Lid for a pool cleaner's sealed electronics box. It sees 0.27 bar from outside, in chlorinated water. Datum: the joint face, z 0, box centre.

The box is 144 × 108 mm (R10.5) with a 4 mm flange. Its gasket runs 0.3 outside that outline and must be pressed evenly. Holes for 2.9 screws: (±78, 0), (±73, ±55), (±24, ±60).

- A rubber button at (0, 7) seats its Ø24 flange at z 18, over a neck up to Ø16.5. A clamping ring lies at z 19.6, with three 2.2 screws evenly spaced at radius 15.5, one of them toward +x.
- A charging socket at (−33, 5), thread M14, seats its 20 mm hexagon at z 20. It mustn't turn; its 17 mm nut is tightened from inside with a box spanner.
- A small board hangs with its top at z −6.4, holes (0, 25) and (0, −10.5) for 2.2 screws. It carries the button's switch and four lamps that must show outside.
- A lithium battery lies under the lid, around (47.5, 0), with its top at z −2. A foam pad, 24 × 56 and 3 mm thick, is squeezed into that gap.

We need 30,000 a year.

The lamps have to show, so the lid is clear polycarbonate, which is also tough enough for bosses and screws.

The water presses with 0.027 × 144 × 108 = 420 N. A bare 3 mm plate, resting on its edge, would bow by about 4 mm. So I add four ribs 4 mm high, and over the gasket a rim 2 mm thick and 10 mm high. The rim is webbed to screw bosses 6.5 mm high, which spreads each screw's force along the seal. The four ribs alone would do little: they run lengthwise and end 16 mm short of the middle, so nothing would stiffen the 108 mm span, which bends most. That span therefore has two ribs of its own, 2 mm thick and 10 mm high, at x ±24, from rim to rim; the socket's tower interrupts the left one. A 48 mm strip of plate with such a rib has a second moment of 1020 mm⁴ and bows by 5 × 1.3 × 108⁴ / (384 × 2350 × 1020) = 1 mm. How much bow remains has to be tested; over the battery it must stay well under the 2 mm that the pad fills.

Button and socket stand on hollow towers. The socket's is about 27 mm wide inside, for the spanner, and a hexagonal pocket 2 mm deep keeps the socket from turning when its cap is unscrewed. Three bosses carry the button's ring.

The board hangs from the lid itself on two bosses. If the lid bows, switch and button move together, so the bow doesn't close the gap between them.

CAD program (CadQuery, mm):

```python
"""Pod lid. Its joint face, the brief's z 0, is at z = 140 here; x and y are the same."""

import math
import cadquery as cq

DRAFT, LEAST_DRAFT = math.tan(math.radians(0.7)), math.tan(math.radians(0.52))
BOSS_D, PILOT_D, CLEAR_D = 6.4, 2.3, 3.2  # for 2.9 screws
SMALL_BOSS_D = 4.8
SMALL_PILOT_D = 1.85
UP = (0, 0, 1)
DOWN = (0, 0, -1)
BUTTON_AT = (0, 7)
CAP_AT = (-33, 5)
POD_X = 72
POD_Y = 54
POD_R = 10.5
POD_WALL = 3
POD_TOP = 140
POD_FLANGE = 4
LID_TOP = POD_TOP + POD_WALL
LID_SCREWS = [(sx * 78, 0) for sx in (1, -1)] + [(sx * x, sy * y) for x, y in ((73, 55), (24, 60)) for sx in (1, -1) for sy in (1, -1)]
LID_RIM, LID_BOSS_H = (2, 10), 6.5  # rib over the gasket, which keeps the lid flat between its screws, and the bosses that are webbed to it
BOARD_T = 1.6
KEY_AT = (0, -6, 132)
KEY_HOLES = [(0, 31), (0, -4.5)]
BUTTON_SEAT = 158
SOCKET_SEAT = 160
SOCKET_D = 14
SOCKET_HEX = 20
SOCKET_POCKET = 2
RING_Z = BUTTON_SEAT + 1.6
RING_SCREW_R = 15.5


def post(at, d, length, way=UP, draft=DRAFT):
    """A round post, d across at its start, that widens along way."""
    return cq.Workplane(obj=cq.Solid.makeCone(d / 2, d / 2 + length * draft, length, cq.Vector(*at), cq.Vector(*way)))


def prism(x, y, start, end, radius=0, at=(0, 0), draft=DRAFT):
    """An upright block that reaches x and y from its middle; it widens from start to end."""
    sections = []
    for z, grow in ((start, 0), (end, draft * abs(end - start))):
        section = cq.Sketch().rect(2 * (x + grow), 2 * (y + grow))
        if radius:
            section = section.vertices().fillet(radius + grow)
        sections.append(section.moved(cq.Location(cq.Vector(*at, z))))
    return cq.Workplane("XY").placeSketch(*sections).loft(ruled=True)


def turned(profile, at=(0, 0)):
    """A profile (radius, z) turned about an upright axis."""
    return cq.Workplane("XZ").polyline(profile).close().revolve(360, (0, 0, 0), (0, 1, 0)).translate((*at, 0))


def pilot(at, length, way=UP, d=PILOT_D):
    """The hole for a thread-forming screw, from its mouth inward."""
    return post(at, d + 0.08, length, way, -LEAST_DRAFT)


def screw_boss(at, length, way=UP, d=BOSS_D, hole=PILOT_D):
    return post(at, d, length, way).cut(pilot(at, length, way, hole))


RING_ANGLES = (0, 120, 240)


def lid_lobes(z, height, web=BOSS_D, taper=0):
    """For the lid's screws, webbed to the wall."""
    lobes = cq.Workplane("XY")
    for x, y in LID_SCREWS:
        wall_x, wall_y = max(min(x, POD_X - 5), 5 - POD_X), max(min(y, POD_Y - 5), 5 - POD_Y)
        reach, angle = math.hypot(x - wall_x, y - wall_y), math.degrees(math.atan2(y - wall_y, x - wall_x))
        lobes.add(
            cq.Workplane("XY", origin=((x + wall_x) / 2, (y + wall_y) / 2, z))
            .slot2D(reach + web, web, angle)
            .extrude(height, taper=taper)
        )
    return lobes


def lid_towers(wall):
    """For the button, and for the socket with room for a 17 mm box spanner."""
    low = POD_TOP + 1 - wall
    button = [(0, low), (12.2 - wall, low), (12 - wall, BUTTON_SEAT - wall), (8.25 - wall, BUTTON_SEAT - wall), (8.15 - wall, BUTTON_SEAT + 4.5 + wall), (0, BUTTON_SEAT + 4.5 + wall)]
    socket = [(0, low), (15.7 - wall, low), (15.5 - wall, SOCKET_SEAT - wall), (0, SOCKET_SEAT - wall)]
    return turned(button, BUTTON_AT).union(turned(socket, CAP_AT))


def make_pod_lid():
    lid = (
        cq.Workplane("XY", origin=(0, 0, POD_TOP))
        .box(2 * (POD_X + POD_FLANGE), 2 * (POD_Y + POD_FLANGE), POD_WALL, centered=(True, True, False))
        .edges("|Z")
        .fillet(POD_R + POD_FLANGE)
    )
    lid = lid.union(lid_lobes(POD_TOP, POD_WALL, taper=1))
    lid = lid.union(lid_towers(0))
    gate = cq.Workplane("XY", origin=(*LID_SCREWS[-1], POD_TOP)).rect(3.6, BOSS_D).extrude(POD_WALL)
    lid = lid.union(gate)  # land for the gate

    web = prism(1.5, 0.8, BUTTON_SEAT, LID_TOP - 1, at=(RING_SCREW_R - 3, 0))
    boss = (
        post((RING_SCREW_R, 0, RING_Z), SMALL_BOSS_D, RING_Z - LID_TOP + 1, DOWN)
        .union(web)
        .cut(pilot((RING_SCREW_R, 0, RING_Z), RING_Z - LID_TOP - 2, DOWN, SMALL_PILOT_D))
    )
    for angle in RING_ANGLES:  # for the button's ring
        lid = lid.union(boss.rotate((0, 0, 0), (0, 0, 1), angle).translate((*BUTTON_AT, 0)))

    for x, y in LID_SCREWS:
        lid = lid.union(post((x, y, POD_TOP + LID_BOSS_H), BOSS_D - 0.4, LID_BOSS_H - 1, DOWN))
    lid = lid.union(lid_lobes(POD_TOP + 1, LID_BOSS_H - 1, POD_WALL + 0.2, taper=1))

    thick, high = LID_RIM
    outer, inner = 0.3 + thick / 2, 0.3 - thick / 2
    rim = prism(POD_X + outer, POD_Y + outer, LID_TOP + high, LID_TOP - 1, POD_R + outer).cut(
        prism(POD_X + inner, POD_Y + inner, LID_TOP + high, LID_TOP - 1, POD_R + inner, draft=-DRAFT)
    )
    lid = lid.union(rim)
    for y in (-30, 30):  # ribs against the water's pressure
        rib = prism(28, 0.7, LID_TOP + 4, LID_TOP - 1, at=(POD_X - 28, y), draft=0.02)
        lid = lid.union(rib).union(rib.mirror("YZ"))
    rib = prism(thick / 2, POD_Y, LID_TOP + high, LID_TOP - 1, at=(24, 0))
    lid = lid.union(rib).union(rib.mirror("YZ"))  # and two as thick and high as the rim, across the span that bends most

    pocket = (  # pocket for the socket's hexagon
        cq.Workplane("XY", origin=(*CAP_AT, SOCKET_SEAT))
        .circle(SOCKET_HEX / 2 + 3.3)
        .polygon(6, SOCKET_HEX + 0.2, circumscribed=True)
        .extrude(SOCKET_POCKET)
    )
    lid = lid.union(pocket)
    lid = lid.cut(lid_towers(2))
    lid = lid.cut(cq.Workplane("XY", origin=(*CAP_AT, SOCKET_SEAT - 3)).circle((SOCKET_D + 0.2) / 2).extrude(4))

    top = KEY_AT[2] + BOARD_T
    for x, y in KEY_HOLES:
        lid = lid.union(screw_boss((KEY_AT[0] + x, KEY_AT[1] + y, top), POD_TOP - top, d=SMALL_BOSS_D, hole=SMALL_PILOT_D))
    for x, y in LID_SCREWS:
        lid = lid.cut(post((x, y, POD_TOP), CLEAR_D, LID_BOSS_H))
    return lid


result = make_pod_lid()
```
